Please design the bar that stiffens each free edge of a heating jacket and holds the heater's end there. The jacket is a clear polycarbonate sleeve, 124 high and 66.6 in inside radius, slit at the front so that the user can see in. One bar stands inside each edge, centred 3° back from it.

The heater is a silicone sheet whose back lies at radius 54.5. Along its end it has a rib 2.9 wide and 3.2 high, pointing outward, which must be gripped over its whole length. A tension spring bridges the slit outside the 2 mm sleeve. Its 0.8 thick eye fixes to the bar 17 above the sleeve's lower end; allow 20 N. The foil reaches 95 °C, but stays cold within 8 of the bar. Two per jacket, 4,200 a year.

The bar fills the space between heater and sleeve: 12 deep, against 12.1 available, which leaves 0.1 for cement. It is as long as the sleeve, 124, so the whole edge is stiffened. Clear polycarbonate bonds to the sleeve with the same solvent cement, stands the heat and blocks little of the view at 6 mm wide.

The section is constant, so the bar is sawn from strip and grooved along its inner face. The groove is 2.5 wide and 4 deep. It squeezes the 2.9 rib by 0.4. Silicone keeps its volume, so the rib grows from 3.2 to 3.2 × 2.9 / 2.5 = 3.7 high: a groove 3.5 deep would be 0.2 too shallow, and the heater's back couldn't lie flat on the bar. The depth of 4 leaves 0.3 beyond the squeezed rib's top. The walls beside the groove are 1.75 thick.

An M3 thread runs through the bar 17 from its lower end for the spring's screw. A 10 mm screw passes eye, sleeve and cement and enters by 7.1. The groove's floor is 8 in, so the screw's end stays clear of the rib.

The model, in OpenSCAD:

```openscad
// Edge bar. The origin is the middle of its section at its lower end; X points outward, from heater to sleeve.
// SLEEVE_LOW, SLEEVE_TOP and BAND_Z are heights from the underside of the plate that the jacket hangs from.

$fn = 96;
eps = 0.01;

BAR_W = 6;
BAR_DEPTH = 12;
BAR_GROOVE = [4, 2.5];  // depth and width; the heater's rib is squeezed to 3.7 high
SLEEVE_LOW = -125;
SLEEVE_TOP = -1;
BAND_Z = -108;

BAR_L = SLEEVE_TOP - SLEEVE_LOW;
BAR_TAP = 3;  // M3, cut at the thread's outer diameter

module section() {
    difference() {
        square([BAR_DEPTH, BAR_W], center = true);
        translate([-BAR_DEPTH / 2 - eps, -BAR_GROOVE[1] / 2])
            square([BAR_GROOVE[0] + eps, BAR_GROOVE[1]]);
    }
}

difference() {
    linear_extrude(BAR_L) section();
    translate([0, 0, BAND_Z - SLEEVE_LOW])
        rotate([0, 90, 0])
            cylinder(d = BAR_TAP, h = BAR_DEPTH + 2 * eps, center = true);
}
```
